Below a drone's belly hangs a sprung plate that carries the camera, 1.5 kg. Please design it; positions are in mm from its centre.

- **Camera:** bolts on from below with four M3 screws on a 45 square; its flange is up to 100 across and needs a flat face.
- **Springs:** four rubber balls above, at (±72, ±34), 2.8 N/mm each, with 8 mm necks grooved for 2.3 sheet.
- **Catch screws:** at (±72, ±14), in 8 mm sleeves that pass through the plate without touching it. Washers 16 across wait 3.7 below the unloaded plate and stop it in a landing.
- **Camera socket:** M8 thread, 11 mm flange, at (0, 62).

The landing gear begins at y = ±90. The worst case is a touchdown at 0.7 m/s with the camera on. It works outdoors, in rain. 200 a year.

The landing decides this plate. The camera brings ½ × 1.5 × 0.7² = 0.37 J. Over the 3.7 mm to the washers the balls take at most ½ × 11.2 × 3.7² = 77 N mm, or 0.08 J, so most of the rest bends the plate. I use 6061-T6, 2.28 mm thick, which also fits the balls' grooves. My estimate is under 190 MPa, still to be tested.

For the same reason there are only two small windows, 20 × 30 mm. The plate is 166 × 88 mm, laser cut, tumbled and anodised.

The catch holes are 13 mm: 2.5 mm of free sway round each sleeve, yet small enough for the 16 mm washer to hold. Clinch nuts in 4.2 mm holes keep the underside flat for the camera. The socket stands on a 22 mm wide tab, and its flange clears the camera's by 6.5 mm.

CAD program (OpenSCAD, mm):

```openscad
// Payload plate.

$fn = 96;

PLATE_CORNER = 5;
CLINCH_HOLE = 4.2;
RAIL_X = 72;
RAIL_POSTS_Y = 14;
PAYLOAD_POSTS = [for (x = [RAIL_X, -RAIL_X], y = [-RAIL_POSTS_Y, RAIL_POSTS_Y]) [x, y]];
PAYLOAD_LEAD_AT = [0, 62];
PAYLOAD_T = 2.28;  // the plate's thickness
PAYLOAD_DAMPER_NECK = 8;
// payload face: 4 x M3 on a 45 square; the socket's tab lies clear of a flange 100 across
PAYLOAD_PLATE = [166, 88];
PAYLOAD_SQUARE = 45;
PAYLOAD_TAB = 22;
PAYLOAD_WINDOWS = [[52, 0, 20, 30]];  // x, y, wide, long
RAIL_BALLS_Y = 34;
PAYLOAD_BALLS = [for (x = [RAIL_X, -RAIL_X], y = [-RAIL_BALLS_Y, RAIL_BALLS_Y]) [x, y]];
KEEP_HOLE = 13;
PAYLOAD_SOCKET_D = 8;

PAYLOAD_BOLTS = [for (x = [1, -1], y = [1, -1]) [x, y] * PAYLOAD_SQUARE / 2];

// rounds inner and outer corners alike
module fillet(r) {
    offset(r = r) offset(r = -2 * r) offset(delta = r) children();
}

module windows(rows) {
    for (row = rows, side = row[0] == 0 ? [1] : [1, -1])
        translate([side * row[0], row[1]])
            offset(r = PLATE_CORNER)
                square([row[2] - 2 * PLATE_CORNER, row[3] - 2 * PLATE_CORNER], center = true);
}

module holes(d, places) {
    for (at = places)
        translate(at) circle(d = d);
}

module outline() {
    fillet(PLATE_CORNER) {
        square(PAYLOAD_PLATE, center = true);
        translate([-PAYLOAD_TAB / 2, 0])
            square([PAYLOAD_TAB, PAYLOAD_LEAD_AT[1] + PAYLOAD_TAB / 2]);
    }
}

module plate() {
    linear_extrude(height = PAYLOAD_T)
        difference() {
            outline();
            windows(PAYLOAD_WINDOWS);
            holes(PAYLOAD_DAMPER_NECK, PAYLOAD_BALLS);
            holes(KEEP_HOLE, PAYLOAD_POSTS);
            holes(CLINCH_HOLE, PAYLOAD_BOLTS);
            holes(PAYLOAD_SOCKET_D + 0.3, [PAYLOAD_LEAD_AT]);
        }
}

plate();
```
